A tilting shoe holder hangs on its front panel, which is this part. Positions are from the middle of the opening's lower edge, in mm.
- Opening: 476 wide, 416 high, framed by 16 mm boards that the neighbouring fronts overlap too, with 8 mm gaps.
- Three hinges at x −160, 0 and 160: cups for 35 mm bores, 11.5 deep, 17 up; two screws each, 23 up and 24 to either side.
- Two stays stop the front at 60°. Their brackets have three screws each at x ±214, 275, 299 and 323 up, and pull with about 200 N.
- Two shoe cheeks, each with two screws, at x ±201, 117 and 227 up. They carry 4 kg of wet shoes.
- A level bow handle with two M4 screws from behind, 96 apart.
- Someone may lean on the open top edge with 200 N.
- 4,000 a year.

The whole holder hangs on this board, so it has to be stiff and hold screws. I take 16 mm faced MDF, 484 × 424 mm, which overlaps the frame by 4 mm on every side and leaves the 8 mm gaps.

Cup bores are 12.5 mm deep and routed flat, which leaves 3.5 mm of front. All 16 screws for hinges, brackets and cheeks go into 2.5 mm pilots, 13 mm deep, so none shows outside. With the front open, each stay pulls at about 49° to the board: of its 200 N, 152 N goes straight out of the back face and 130 N along it, toward the hinges. The stay's eye stands 20 mm off the face and 14 mm outside the row of three screws, and the bracket's foot ends 10.5 mm inside that row, so the bracket pries: 152 × 24.5 / 10.5 = 355 N, about 118 N a screw. The pull along the board adds 130 × 20 / 48 = 54 N to the top screw, about 172 N in all. A 3.5 mm screw 13 mm deep in the face of MDF holds roughly 500 N, so they hold.

The handle sits 65 mm below the top edge. There it is about 350 mm above the hinges, a long lever that keeps the pull light. Its two holes go through at 4.5 mm. The drilling is the same left and right. Wet shoes stand behind it, so the cut edges are sealed and painted.

CAD program (FreeCAD, mm):

```python
"""Shoe front. The origin is the middle of its back face, 208 mm above the opening's lower edge; z is up and the outside faces -y."""

import FreeCAD as App
import Part
from FreeCAD import Vector

T = 16
BAY = 476
PITCH = BAY + T
PLINTH_H = 65
FLOOR = PLINTH_H + T
DECK = 505
LAP = 4  # cover of each carcass edge
GAP = T - 2 * LAP
FRONT_W = PITCH - GAP
FLAP_H = DECK - T / 2 - FLOOR + 2 * LAP
FLAP_Z = FLOOR - LAP + FLAP_H / 2
FLAP_HANDLE_DOWN = 65
CUP_BORE = (35, 12.5)
PILOT = (2.5, 13)
CLEAR = 4.5
CUP_IN, CUP_SCREW_IN, CUP_SCREWS = 17, 23, (-24, 24)  # from the carcass face
FLAP_HINGES = (-160, 0, 160)
HANDLE_SCREWS = (-48, 48)
APEX_Z = FLOOR - 28
CHEEK_GAP = 21
LIP_SCREWS = (145, 255)
LIP_SCREW_H = 16
STAY_OFF = 10
STAY_SCREW_IN, STAY_SCREWS = 14, (-24, 0, 24)
SHOE_STAY_Z = 380


def bracket_screws(hand, z):
    return [(hand * (BAY / 2 - STAY_OFF - STAY_SCREW_IN), z + s - FLAP_Z) for s in STAY_SCREWS]


def cheek_screws(hand):
    return [(hand * (BAY / 2 - CHEEK_GAP - LIP_SCREW_H), APEX_Z + r - FLAP_Z) for r in LIP_SCREWS]


def bores(points, diameter, depth):
    return [Part.makeCylinder(diameter / 2, depth, Vector(x, 0, z), Vector(0, -1, 0)) for x, z in points]


def make_bottom_front(stay_z):
    cups = [(h, -FLAP_H / 2 + LAP + CUP_IN) for h in FLAP_HINGES]
    cup_screws = [(h + s, -FLAP_H / 2 + LAP + CUP_SCREW_IN) for h in FLAP_HINGES for s in CUP_SCREWS]
    handle_screws = [(s, FLAP_H / 2 - FLAP_HANDLE_DOWN) for s in HANDLE_SCREWS]
    panel = Part.makeBox(FRONT_W, T, FLAP_H, Vector(-FRONT_W / 2, -T, -FLAP_H / 2))
    return panel.cut(
        bores(cups, *CUP_BORE)
        + bores(cup_screws, *PILOT)
        + bores(handle_screws, CLEAR, T)
        + bores(bracket_screws(-1, stay_z) + bracket_screws(1, stay_z), *PILOT)
    )


result = make_bottom_front(SHOE_STAY_Z).cut(bores(cheek_screws(-1) + cheek_screws(1), *PILOT))
Part.show(result)
```
